- **Job:** carries a robot arm on the frame of a mobile base and passes its load into two beams.
- **Datum:** centre of the arm's foot; x runs rearward, y across.
- **Arm foot:** 149 mm across, with a 59.96 mm pilot 4 mm long. Four M8 screws on a 132 mm circle at 45 degrees, with 13 mm of screw below the foot; one 8 mm dowel at (66, 0).
- **Beams:** 38.1 mm wide, centred on y = ±100, under a 3 mm deck. M8 threads lie below x = ±52 in or under both; an 8 mm dowel stands in each at x = 0. These dowels must set the beams' spacing.
- **Leads:** three 2.7 mm and six 0.9 mm cores come along the deck from the front and rise through the foot's centre.
- **Load:** 200 N m of tilt in any direction.
- Indoors, dry. 24 a year.

The arm's foot screws stand between the beams, so the plate must bridge them and hold threads. I mill it from 6061-T6 plate, 164 × 240 × 16 mm: one flat piece that needs no tooling.

Tilting sideways, 200 N m puts 1,000 N on each beam. At the foot screws, 53 mm inboard, that bends the plate by 53 N m. With two threads cut out, the section is 148 × 16² / 6 = 6,300 mm³, so the stress is about 8 MPa.

Tilting fore and aft is harder on the plate. The front and rear pairs of foot screws stand 93 mm apart, so each pair takes 2,140 N, or 1,070 N a screw. Over the 53 mm to the beams, that bends the front half by 57 N m. Above the lead channel its section is only 52 × 8² / 6 = 555 mm³, so the stress there is about 103 MPa, even if the foot gives no help. 6061-T6 yields at 240 MPa or more, so it holds.

The thickness serves the threads and the strength above the lead channel: all 13 mm of each foot screw finds thread.

A 60 mm bore takes the foot's pilot, and a reamed 8 mm hole fixes its angle. Two more reamed holes at y = ±100 set the beams' spacing; four 9 mm holes pass the beam screws.

The leads run in a channel 14 wide and 8 deep, milled in the underside from the front edge to the bore. It leaves 8 mm of plate above them.

The part in CadQuery (millimetres):

```python
"""Arm plate. The origin is on its underside, 16 below the centre of the arm's foot."""

import cadquery as cq

CLEAR = {2: 2.4, 2.5: 2.9, 3: 3.4, 4: 4.5, 5: 5.5, 6: 6.6, 8: 9}
CROSS_X = (-265, 0, 265)
BEAM_Y = 100
ARM_X, ARM_PLATE = 52, (164, 240, 16)
FOOT_CIRCLE = 132

ARM_PLATE_X = (CROSS_X[1], 2 * ARM_X - CROSS_X[1])
PLATE_DOWEL, FOOT_DOWEL = (8, 32), (8, 20)

ARM_PILOT, ARM_LEAD_WAY = 60, 14

plate = (
    cq.Workplane("XY")
    .box(*ARM_PLATE, centered=(True, True, False))
    .edges("|Z")
    .fillet(10)
    .faces(">Z")
    .workplane(origin=(0, 0, 0))
    .hole(ARM_PILOT)
)

# The way for the leads, from the pilot hole out to the edge
lead_way = cq.Workplane("XY").box(ARM_PLATE[0] / 2, ARM_LEAD_WAY, 8, centered=(False, True, False))
plate = plate.cut(lead_way.translate((-ARM_PLATE[0] / 2, 0, 0)))

# Clearance holes for the M8 screws into the beams
plate = (
    plate.faces(">Z")
    .workplane(origin=(0, 0, 0))
    .pushPoints([(x - ARM_X, y) for x in ARM_PLATE_X for y in (-BEAM_Y, BEAM_Y)])
    .hole(CLEAR[8])
)

# M8 threads for the arm's foot, at the major diameter
plate = (
    plate.faces(">Z")
    .workplane(origin=(0, 0, 0))
    .polarArray(FOOT_CIRCLE / 2, 45, 360, 4)
    .hole(8)
)

# Reamed dowel holes
plate = (
    plate.faces(">Z")
    .workplane(origin=(0, 0, 0))
    .pushPoints([(0, -BEAM_Y), (0, BEAM_Y)])
    .hole(PLATE_DOWEL[0])
    .faces(">Z")
    .workplane(origin=(0, 0, 0))
    .pushPoints([(FOOT_CIRCLE / 2, 0)])
    .hole(FOOT_DOWEL[0])
)

result = plate
```
